Hold down a 100 g battery, 37 mm long and 69 mm wide, in the hull of a walking robot that may end up on its back, and carry two small power boards above it. From the middle of the battery's top face, with x forward and y across, the hull offers two posts at y ±39, level with that face, each with a 2.5 mm pilot hole 8 mm deep; the fuse holder's board (14 × 40 mm, 11.6 mm high in all) is centred on x 9 and the switch board (18 × 40 mm, 5.6 mm high) on x −10, each with two holes 34 mm apart along y. The deck lies 19.2 mm above the battery, and 30 sets are built a year.

Upside down, the battery presses with only 1 N, so the room under the deck shapes this piece more than strength does.

It is a flat PETG strap, 86 × 14 mm and 2.4 mm thick, printed flat without support. A 2.9 mm screw at each end goes into the hull's posts; a 9.5 mm screw has 7.1 mm of thread there.

The boards lie beside the strap's middle line, so short arms reach out to their four holes. Each arm ends in a 5.5 mm post that rises to 6.4 mm above the battery. This gives a 5.4 mm deep pilot for a 2.2 mm screw and 4 mm of air between boards and strap. The fuse holder then ends at 18 mm, 1.2 mm below the deck's rim, so the posts can't grow much.

CAD program (CadQuery, mm):

```python
"""Battery strap. It carries the fuse and the power switch, under the front deck."""

import cadquery as cq

SMALL_D, SMALL_PILOT = 2.2, 1.9  # thread-forming screw 2.2
LARGE_CLEAR = 3.3  # thread-forming screw 2.9
STRAP_Y, STRAP_W, STRAP_T, STRAP_POST = 39, 14, 2.4, 6.4
FUSE_X, POWER_SWITCH_X = 9, -10  # on the strap, from its middle
FUSE_HOLDER = (40, 14, 10, 34)
POWER_SWITCH = (40, 18, 4, 34)
SIDES = (-1, 1)

STRAP_POSTS = [(x, k * size[3] / 2) for x, size in ((FUSE_X, FUSE_HOLDER), (POWER_SWITCH_X, POWER_SWITCH)) for k in SIDES]

strap = (
    cq.Workplane("XY")
    .box(STRAP_W, 2 * STRAP_Y + 8, STRAP_T, centered=(True, True, False))
    .edges("|Z")
    .fillet(4)
)
for x, y in STRAP_POSTS:
    arm = cq.Workplane("XY").center(x / 2, y).slot2D(abs(x) + 5.5, 5.5).extrude(STRAP_T)
    strap = strap.union(arm)

posts = cq.Workplane("XY").pushPoints(STRAP_POSTS).circle(5.5 / 2).extrude(STRAP_POST)

result = (
    strap.union(posts)
    .copyWorkplane(cq.Workplane("XY", origin=(0, 0, STRAP_T)))
    .pushPoints([(0, k * STRAP_Y) for k in SIDES])
    .hole(LARGE_CLEAR, STRAP_T)
    .copyWorkplane(cq.Workplane("XY", origin=(0, 0, STRAP_POST)))
    .pushPoints(STRAP_POSTS)
    .cskHole(SMALL_PILOT, SMALL_D, 90, STRAP_POST - 1)
)
```
